This is the right side of the bracket that carries a robot's leg on its swivel. Points are (out from the swivel axis, up from the upper face of the body's 5 mm belly plate), in mm.

- It lies on flanks 32 from the leg's middle plane; the thigh swings past at 43.
- Lower housing: M4 threads (72, 26/41/56); 6 mm dowel (85, 41).
- Upper housing: M4 threads (29, 164/192/220/248); dowels (51, 192), (51, 232).
- Cross webs: M4 threads (110, 306), (180, 306), (215, 245), (346, 115), (385, 88).
- Actuator trunnion (122, 385): bush 12 outside; screw head 16 across, seated 38.9 from the middle plane; 1.75 kN at peak.
- Thigh pivot (245, 170): pressed sleeve 20 across, its flange 30 across from 40.5 to 41.85.
- Its rear edge, 20 out, meets the swivel's stop at 250 to 258 up.
- Its share of the foot's force: 300 N, 0.96 m out.
- Eight a year.

The thigh passes 11 mm from the mounting flanks, so the cheek is a 10 mm plate and nothing may stand out where the thigh sweeps. The twelve M4 heads are sunk to 5.8 mm from the inner face, which puts them 0.2 mm under the surface, and the sleeve's flange lies in a 1.5 mm recess.

Friction under M4 screws is a poor way to hold a leg, so three dowels carry the moment. The heel's dowel and the topmost one are 194 mm apart: 300 x 0.89 / 0.194 = 1.4 kN, or about 50 MPa in a 6 mm pin. 7075-T6 suits these loaded bores.

The outline joins the peak, the pivot, both housings and the lower web. Four pockets, 7 mm deep, leave a 3 mm skin between ribs; they open outward, so the plate is milled chiefly from that face. The outer edge is rounded by 2 mm. A 10 mm hole ends the toe, and six shallow holes mark the face.

The part in CadQuery (millimetres):

```python
"""Right cheek."""

import math
import cadquery as cq

PIVOT, PEAK, TOE = (245, 170), (122, 385), (407, 77)  # out from the swivel, up from the belly
LEAD_IN = 0.5
CLEARANCE = {3: 3.4, 4: 4.5, 5: 5.5, 6: 6.6, 8: 9}
COUNTERBORE = {3: 6.5, 4: 8, 5: 10, 6: 11}
DOWEL = 6
BALL = 10  # radius round the floor of the plates' pockets
PANEL_PIN, PANEL_PIN_DEPTH = 3.4, 3
HIP_BOTTOM = 15
HEEL_SCREWS = [(72, 26), (72, 41), (72, 56)]
HEEL_DOWELS = [(85, 41)]
NECK_TOP = 258
NECK_BAR = (20, 58)
NECK_SCREWS = [(29, 164 + 28 * k) for k in range(4)]
NECK_DOWELS = [(51, 192), (51, 232)]
CHEEK_T = 10
CHEEK_POCKET_DEPTH = 7
CHEEK_ROUND = 2
CHEEK = [(57, HIP_BOTTOM), (*TOE, 15), (283, 206, -30), (*PEAK, 22), (45, 290, -32), (NECK_BAR[0], NECK_TOP), (NECK_BAR[0], 155), (51, 149, -6)]
CHEEK_POCKETS = [
    [(72, 212, 3), (163, 242, 33), (140, 266, 33)],
    [(96, 84, 6), (203, 170, 10), (88, 164, 20)],
    [(112, 39, 2), (205, 80, 30), (278, 122, 15), (245, 130, 8)],
    [(283, 62, 2), (364, 78, 7), (333, 88, 12)],
]
TOE_HOLE, CHEEK_SCREW_SEAT = 10, 5.8
CHEEK_PINS = [(183, 198), (197, 202), (236, 46), (314, 115), (330, 120), (386, 66)]
WEBS = {  # corner and slope of its face, outline, screws, pocket from and to
    "Upper web": ((184, 313), -60, [(0, 0), (-42, -73), (-30, -80), (13, -23, -9), (82, -14), (82, 0)], [(-31, -68), (4, -7), (74, -7)], (14, 66)),
    "Toe web": ((345, 126), -31, [(0, 0), (0, -16), (52, -34), (68, -26), (55, 0)], [(7, -9), (54, -12)], (8, 48)),
}
TRUNNION_BUSH = (10, 12, 7, 18)  # bore, outside, length, flange
PEAK_SINK = (18, 3.5)
SLEEVE_D = 20
SLEEVE_SINK = (30.5, 1.5)


def sin(degrees):
    return math.sin(math.radians(degrees))


def cos(degrees):
    return math.cos(math.radians(degrees))


def turned_by(point, angle, about=(0, 0)):
    return about[0] + point[0] * cos(angle) - point[1] * sin(angle), about[1] + point[0] * sin(angle) + point[1] * cos(angle)


def tangents(belt, grow=0):
    """The straight runs of a belt: start, end, and the radius of the circle that follows."""
    circles = [(c[0], c[1], (c[2] if len(c) > 2 else 0) + grow) for c in belt]
    runs = []
    for (x0, y0, r0), (x1, y1, r1) in zip(circles, circles[1:] + circles[:1]):
        heading = math.atan2(y1 - y0, x1 - x0) + math.asin((r0 - r1) / math.hypot(x1 - x0, y1 - y0))
        nx, ny = math.sin(heading), -math.cos(heading)
        runs.append(((x0 + r0 * nx, y0 + r0 * ny), (x1 + r1 * nx, y1 + r1 * ny), r1))
    return runs


def outline(belt, grow=0, z=0):
    runs = tangents(belt, grow)
    sketch = cq.Workplane("XY", origin=(0, 0, z)).moveTo(*runs[0][0])
    for (_, end, radius), after in zip(runs, runs[1:] + runs[:1]):
        sketch = sketch.lineTo(*end)
        if radius:
            sketch = sketch.tangentArcPoint(after[0], relative=False)
    return sketch.close()


def dish(belt, floor, radius, grow=0):
    """A pocket from its floor up, with a radius round the floor."""
    return outline(belt, grow, floor).extrude(40).edges("<Z").fillet(radius)


CHEEK_SCREWS = HEEL_SCREWS + NECK_SCREWS + [turned_by(screw, slope, corner) for corner, slope, _, screws, _ in WEBS.values() for screw in screws]
CHEEK_DOWELS = HEEL_DOWELS + NECK_DOWELS


def make_left_cheek():
    """The inner face is Z = 0."""
    cheek = outline(CHEEK).extrude(CHEEK_T).edges(">Z").fillet(CHEEK_ROUND)
    for pocket in CHEEK_POCKETS:
        cheek = cheek.cut(dish(pocket, CHEEK_T - CHEEK_POCKET_DEPTH, BALL, BALL))
    return (
        cheek.copyWorkplane(cq.Workplane("XY", origin=(0, 0, CHEEK_T)))
        .pushPoints(CHEEK_SCREWS)
        .cboreHole(CLEARANCE[4], COUNTERBORE[4], CHEEK_T - CHEEK_SCREW_SEAT)
        .pushPoints([PEAK])
        .cboreHole(TRUNNION_BUSH[1], *PEAK_SINK)
        .pushPoints([PIVOT])
        .hole(*SLEEVE_SINK)
        .pushPoints(CHEEK_DOWELS)
        .hole(DOWEL)
        .pushPoints(CHEEK_PINS)
        .hole(PANEL_PIN, PANEL_PIN_DEPTH)
        .pushPoints([TOE])
        .hole(TOE_HOLE)
        .copyWorkplane(cq.Workplane("XY", origin=(0, 0, CHEEK_T - SLEEVE_SINK[1])))
        .pushPoints([PIVOT])
        .cskHole(SLEEVE_D, SLEEVE_D + 2 * LEAD_IN, 90)
    )


def make_right_cheek():
    return make_left_cheek().mirror("XY")


result = make_right_cheek()
```
